The electrical box on our underwater crawler needs a rim for its lid, 120 a year. Take the centre of the box's top as datum. The walls are 4 mm steel, 390 × 474 mm outside and 166 mm high, and end in one plane.

The lid has a flat border, 438 × 522 mm outside, with M8 bolts at x = ±208 (seven a side, 77 mm pitch) and at y = ±250 (five a side, 80 mm pitch). Each bolt reaches 10 mm below the gasket. The gasket is a 34 mm wide frame, flush with the lid's outside. A mounting panel of 336 × 420 mm must go in and out from above.

Ten metres of water press on walls and lid with 1 bar. The lid is opened for service, often by wet hands.

The rim has to be flat for the gasket, hold 24 threads and keep the wall tops from bowing inward. It is one laser-cut S235 frame, 438 × 522 mm outside, 36 mm wide and 8 mm thick, welded on top of the walls.

The 366 × 450 mm opening lets the panel through with 15 mm all round. The bolts stand 13 mm outside the walls, so their threads can go right through without opening a way into the box. Eight millimetres is one full diameter of M8 thread.

Half the wall's height loads the long side with 0.1 × 83 = 8.3 N/mm. At a held end that is 8.3 × 474² / 12 = 155 N m. At a bolt hole about 1,340 mm³ of modulus is left, so the stress is near 116 MPa.

Left as the laser cuts them, the frame's edges would be sharp and could cut a wet hand. Before it is welded on, the edges round its outside and its opening are broken by 0.3 mm, above and below. The threads are tapped in a jig after welding, so they still match the lid.

The part in FreeCAD (millimetres):

```python
"""Box flange."""

import FreeCAD as App
import Part
from FreeCAD import Vector

SIDES = (1, -1)

FLANGE = (438, 522)
FLANGE_T = 8
RIM_W = 36
CORNER_R = 8
EDGE_BREAK = 0.3  # on the cut edges that a hand meets
LID_BOLTS = [(s * 208, 77 * k) for s in SIDES for k in range(-3, 4)] + [(80 * k, s * 250) for s in SIDES for k in range(-2, 3)]
LID_TAP = 8


def rounded_box(length, width, height, radius):
    """A box centred on the Z axis, standing on XY, with rounded upright edges."""
    box = Part.makeBox(length, width, height, Vector(-length / 2, -width / 2, 0))
    upright = [e for e in box.Edges if abs(e.CenterOfMass.z - height / 2) < 0.001]
    return box.makeFillet(radius, upright)


def drill(shape, points, d, depth):
    """Cuts through holes; threads are plain, at their major diameter."""
    return shape.cut([Part.makeCylinder(d / 2, depth + 2, Vector(x, y, -1)) for x, y in points])


def box_frame(width=RIM_W):
    frame = rounded_box(*FLANGE, FLANGE_T, CORNER_R)
    opening = rounded_box(FLANGE[0] - 2 * width, FLANGE[1] - 2 * width, FLANGE_T, CORNER_R)
    return frame.cut(opening)


flange = box_frame()
# round the outside and the opening, below and above
rims = [e for e in flange.Edges if abs(e.CenterOfMass.z - FLANGE_T / 2) > 1]
flange = flange.makeChamfer(EDGE_BREAK, rims)
flange = drill(flange, LID_BOLTS, LID_TAP, FLANGE_T)

result = flange
Part.show(result)
```
